This piece closes the front of a driverless tugger's frame. It stands on the floor plate that carries the front castors and joins it to the two side rails above.

Measure x from the vehicle's rear face, y from its centreline and z from the ground.
- Floor plate: top at z 108, y ±199, from x 764 to 882 at the sides and to 815 in the middle.
- Rails: undersides at z 260, y 177 to 205 on each side, ending at x 875.
- Drive unit behind: sweeps as far as x 740.
- Tag reader's bracket: on the rear face at x 764, two M5 screws at y ±20, z 125.
- Speaker: on the front of the same wall, flange 96 wide, two M4 screws at y ±42, z 200.

In a collision the bumper drives the floor plate rearward with 3,700 N, acting at z 45. Indoor use. We need 200 a year.

The collision decides the shape. At the rails it makes 3,700 x (260 - 45) = 796 N m. A plain 5 mm wall 398 wide has a section modulus of only 1,658 mm³ and would see 480 MPa.

So I fold the wall into a U in plan, with a leg running forward 108 mm under each rail. The two legs alone give 2 x 5 x 108² / 6 = 19,440 mm³, and the stress falls to 41 MPa. The legs also give long welds to floor and rails.

It is one laser-cut blank of 5 mm S235 with two bends of 10 mm inside radius, 152 high to fill the space between floor and rails. S235 welds easily and is strong enough here.

Two windows, 112 x 102 with R12 corners, take out 0.9 kg. They leave a strip 118 wide in the middle for the speaker and the bracket, whose M4 and M5 threads are tapped straight into the wall.

The model, in build123d:

```python
"""Front member."""

from build123d import *

SKIN = 2
DECK = 370
RAIL_Z = (260, DECK - 2 * SKIN)
CROSS_T = 5
CROSS_R = 10
CROSS_HALF = 199
FRONT_X = (764, 872)
FLOOR_T = 8
FRONT_FLOOR_Z = 100
TAG_FOOT_Z = 125
SPEAKER_Z = 200
CUT = Mode.SUBTRACT
UP = (0, 0, 1)
FORE = (1, 0, 0)
AFT = (-1, 0, 0)
LEFT = (0, 1, 0)


def at(x, y, z, way):
    """A place whose z points that way."""
    return Plane((x, y, z), z_dir=way).location


def on(frames, places):
    return [frame * place for frame in frames for place in places]


SPEAKER = Plane((FRONT_X[0] + CROSS_T, 0, SPEAKER_Z), LEFT, FORE).location
TAG_FOOT_HOLES = [at(FRONT_X[0] - SKIN, y, TAG_FOOT_Z, AFT) for y in (-20, 20)]
SPEAKER_HOLES = [Pos(s * 42, 0, 0) for s in (-1, 1)]


def rod(diameter, z0, z1, mode=Mode.ADD):
    with Locations((0, 0, (z0 + z1) / 2)):
        Cylinder(diameter / 2, abs(z1 - z0), mode=mode)


def pad(length, width, radius, z0, z1, mode=Mode.ADD):
    """A block about z with rounded upright corners."""
    with BuildPart() as solid:
        with BuildSketch(Plane.XY.offset(min(z0, z1))):
            RectangleRounded(length, width, radius)
        extrude(amount=abs(z1 - z0))
    add(solid.part, mode=mode)


def holes(places, diameter, depth, above=0):
    with Locations(*places):
        rod(diameter, above, -depth, CUT)


def folded(corners, thickness, radius):
    """The section of folded sheet: one face runs through the corners, and the metal lies to its left."""
    points = [Vector(*c) for c in corners]
    normals = [Vector(UP).cross(b - a).normalized() for a, b in zip(points, points[1:])]
    pairs = list(zip([normals[0], *normals], [*normals, normals[-1]]))
    others = [p + (a + b) * (thickness / (1 + a.dot(b))) for p, (a, b) in zip(points, pairs)]
    with BuildSketch() as section:
        Polygon(*[(p.X, p.Y) for p in points + others[::-1]], align=None)
        for near, far, (a, b) in list(zip(points, others, pairs))[1:-1]:
            inner, outer = (far, near) if a.cross(b).Z > 0 else (near, far)
            fillet(section.vertices().sort_by_distance(outer)[0], radius + thickness)
            fillet(section.vertices().sort_by_distance(inner)[0], radius)
    return section.sketch


def cross_member(span, floor_z, window):
    """A U in plan, from a floor up to the rails, with two windows."""
    x, end = span
    z = floor_z + FLOOR_T
    section = folded([(end, CROSS_HALF), (x, CROSS_HALF), (x, -CROSS_HALF), (end, -CROSS_HALF)], CROSS_T, CROSS_R)
    extrude(Pos(0, 0, z) * section, RAIL_Z[0] - z, UP)
    with Locations(*[Plane((x, y, (z + RAIL_Z[0]) / 2), LEFT, FORE) for y in (-window[0], window[0])]):
        pad(window[1], RAIL_Z[0] - z - 50, 12, 0, CROSS_T, CUT)


with BuildPart() as member:
    cross_member(FRONT_X, FRONT_FLOOR_Z, (115, 112))
    holes(on([SPEAKER], SPEAKER_HOLES), 4, CROSS_T)
    holes(TAG_FOOT_HOLES, 5, CROSS_T + SKIN)

result = member.part
```
